Design the lug on which the middle and ring fingers of a prosthetic hand turn. Twenty a year. Datum: the knuckle axis, with the forearm downward.

- Finger: a fork with 10 mm between its cheeks, on a 2.5 mm pin in a bronze sleeve of 4 mm outside diameter. It works from -8° to 82°; forced back, it must come to rest at -10°.
- Drive frame: 12 mm wide, top face 11 mm below the axis. Its 3 mm axle lies 17 mm below and 5 mm toward the palm. Each side has an M2 thread, 5.8 mm behind the axle and 3.2 mm above it.
- A wheel of 16.3 mm diameter turns on that axle, with a crank pin 2 mm thick and 12 mm long at 5 mm from its centre. A rod 1.5 mm thick rises from this pin on the palm side, 2.85 mm off the middle. Its upper eye, 4.6 mm across, turns on a pin in the finger, 6 mm from the knuckle axis and 43° from the finger's line toward the palm.
- A curling bar, 4 mm wide, hangs on a 2 mm pin 3.8 mm behind and 3.2 mm above the axis.
- A 1.5 mm ball-end hexagon key comes down at the back of the knuckle, leaning 12° backward from upright, to a socket in the top of the drive's worm, 5.5 mm behind and 12 mm below the axis.
- Load in the rod's line: 610 N down or 390 N up.

The upward pull of 390 N hangs on the axle. As it acts off the middle, about 270 N of it falls on one skirt, 1.7 mm thick there: 270 / (1.7 x 3) = 53 MPa, which aluminium takes easily and printed plastic would not. A downward push goes straight onto the frame's top face.

So the lug straddles the frame with 0.08 mm a side and is 15.7 mm wide over the skirts. A countersunk M2 screw through each skirt stops it from turning about the axle. Above the deck it narrows to a 9.4 mm tongue for the finger's fork. A 4.6 mm slot through the tongue lets the curling bar pass, and leaves two 2.4 mm walls for the sleeve and the bar's pin.

A window below clears wheel and rod, and a 2.2 mm groove at the back guides the key. The lug's front edge is the rest at -10°, 2° past the working range.

It is milled from a block in four set-ups, so the inside corners are rounded for the cutter. The bar's hole is reamed in a jig, and the lug is painted white, with its bores and the faces that fit the frame masked: a coat of paint would use up the 0.08 mm.

The model, in OpenSCAD:

```openscad
// Centre knuckle.

$fn = 96;
eps = 0.01;

GAP = 0.3;  // play a side of the curling bar in its slot
FLEX_REST = -10;  // a finger that is forced back comes to rest on its lug here
TONGUE_W = 9.4;
SLEEVE_D = 4;
LINK_PIN = 2;
TIGHT = 0.02;  // the bar's pin over its hole
PIVOT_RUN = 0.02;
LEAD_IN = 0.3;
BASE_R = 5;
BASE_A = -50;
BAR_W = 4;
WHEEL_AT = [-5, -17];
CRANK_R = 5;
ROCKER_A = 43;
ROD_EYE = 2.3;
MODULE = 0.5;
WHEEL_TEETH = 30;
WORM_PD = 6;
WORM_Z1 = 3.52;
JOURNAL_L = 2.2;
KEY_L = 1.6;
KEY_WAY = 2.2;
KEY_LEAN = 12;
LEAD_ANGLE = asin(MODULE / WORM_PD);
WORM_LEAD = PI * MODULE / cos(LEAD_ANGLE);
WHEEL_R = WHEEL_TEETH * WORM_LEAD / PI / 2;
WORM_X = WHEEL_R + WORM_PD / 2;  // centre distance
AXLE_D = 3;
FRAME_W = 12;
FRAME_GAP = 7.6;
CHEEK_Z = 6;
FRAME_R = 1.5;
SKIRT_SCREW = [5.8, 3.2];
SKIRT_T = 1.7;
SKIRT_FIT = 0.15;
SKIRT_DROP = 2.9;
SKIRT_FOOT = [-7.6, -1];
SKIRT_FOOT_R = 2;
DECK_X = -8.8;
DECK_Z = -8.6;
LUG_R = 7.8;
LUG_NOSE_R = 3.45;
LUG_X = -2.3;
LUG_FILLET = 2.1;
LUG_TIP_R = 0.8;
DECK_WINDOW = [1.3, -6.3];
SKIRT_Y = FRAME_W / 2 + SKIRT_FIT + SKIRT_T;
LUG_FIT = 0.08;  // play a side between a knuckle lug's skirts and its drive frame
CLEAR_M2 = 2.4;
SINK_M2 = 4.6;
CORNER_R = 3.2;

seat = WHEEL_AT[1] + CHEEK_Z;
foot = WHEEL_AT[1] - SKIRT_DROP;
rest = FLEX_REST + ROCKER_A;

// The point [x, z] at r from the knuckle, turned by angle from +z toward the palm.
function polar(r, angle) = [-r * sin(angle), r * cos(angle)];

// What is milled out from below, open to the front: rear end, half width and top
// of the frame's fit, of the crank pin's way, and of the window for wheel and rod.
knuckle_ways = [
    [LUG_R + CORNER_R, FRAME_W / 2 + LUG_FIT, seat],
    [WHEEL_AT[0] + CRANK_R + 1, FRAME_W / 2 + SKIRT_FIT, seat],
    [DECK_WINDOW[0], FRAME_GAP / 2 + 0.1, DECK_WINDOW[1]]
];

module rounded_rect(w, h, r) {
    offset(r = r) square([w - 2 * r, h - 2 * r], center = true);
}

// Extrudes a sketch in (x, z) to both sides of the middle plane.
module side_extrude(width) {
    rotate([90, 0, 0]) linear_extrude(height = width, center = true) children();
}

module rod_y(at, d, y0, y1) {
    translate([at[0], y0, at[1]]) rotate([-90, 0, 0]) cylinder(d = d, h = y1 - y0);
}

// A bore across a piece of that width, with a lead-in at the far side, where its pin goes in.
module bore_y(at, d, width) {
    rod_y(at, d, -width / 2 - 1, width / 2 + 0.4);
    translate([at[0], width / 2 - LEAD_IN, at[1]])
        rotate([-90, 0, 0])
            cylinder(r1 = d / 2, r2 = d / 2 + LEAD_IN + 0.5, h = LEAD_IN + 0.5);
}

// Deck and skirt from the side.
module skirt_sketch() {
    lean = atan((SKIRT_FOOT[0] - DECK_X) / (seat - foot));
    hull() {
        polygon([
            [DECK_X, DECK_Z], [DECK_X, seat], [SKIRT_FOOT[1], foot],
            [LUG_R, seat], [LUG_R, DECK_Z]
        ]);
        translate([SKIRT_FOOT[0] + SKIRT_FOOT_R * tan((90 - lean) / 2), foot + SKIRT_FOOT_R])
            circle(SKIRT_FOOT_R);
    }
}

// Lug, deck and skirt from the side. A finger that is forced back rests on the
// lug's front with the rod's upper eye.
module knuckle_sketch() {
    offset(r = -LUG_FILLET) offset(delta = LUG_FILLET) {
        offset(r = LUG_TIP_R) offset(delta = -LUG_TIP_R)
            intersection() {
                circle(LUG_R);
                rotate(rest) translate([ROD_EYE, -2 * LUG_R]) square([2 * LUG_R, 4 * LUG_R]);
            }
        circle(LUG_NOSE_R);
        // short of the lug's back, so that only the front gets fillets
        translate([LUG_X, seat]) square([LUG_R - LUG_TIP_R - LUG_X, -seat]);
        skirt_sketch();
    }
    translate([0, seat]) square([LUG_R, -seat]);
}

// Countersunk screw hole, down from the origin.
module screw_hole() {
    sink = (SINK_M2 - CLEAR_M2) / 2;
    translate([0, 0, -2 * SKIRT_T]) cylinder(d = CLEAR_M2, h = 2 * SKIRT_T + eps);
    translate([0, 0, -sink])
        cylinder(r1 = CLEAR_M2 / 2, r2 = SINK_M2 / 2 + eps, h = sink + eps);
}

difference() {
    union() {
        side_extrude(TONGUE_W) knuckle_sketch();
        side_extrude(2 * SKIRT_Y) skirt_sketch();
    }

    for (way = knuckle_ways)
        translate([way[0] - 15, 0, way[2] - 20])
            linear_extrude(height = 20) rounded_rect(30, 2 * way[1], CORNER_R);

    // groove for the release key
    translate([WHEEL_AT[0] + WORM_X, 0, WHEEL_AT[1] + WORM_Z1 + JOURNAL_L - KEY_L / 2])
        rotate([0, KEY_LEAN, 0])
            linear_extrude(height = 20)
                hull()
                    for (x = [0, 6])
                        translate([x, 0]) circle(d = KEY_WAY);

    // slot for the bar
    rotate([90, 0, 90])
        linear_extrude(height = 20, center = true)
            translate([0, 10 - FRAME_R]) rounded_rect(BAR_W + 2 * GAP, 20, FRAME_R);

    bore_y([0, 0], SLEEVE_D, TONGUE_W);
    bore_y(polar(BASE_R, BASE_A), LINK_PIN - TIGHT, TONGUE_W);
    rod_y(WHEEL_AT, AXLE_D + PIVOT_RUN, -SKIRT_Y - 1, SKIRT_Y + 1);

    for (side = [-1, 1])
        translate([WHEEL_AT[0] + SKIRT_SCREW[0], side * SKIRT_Y, WHEEL_AT[1] + SKIRT_SCREW[1]])
            rotate([-90 * side, 0, 0]) screw_hole();
}
```
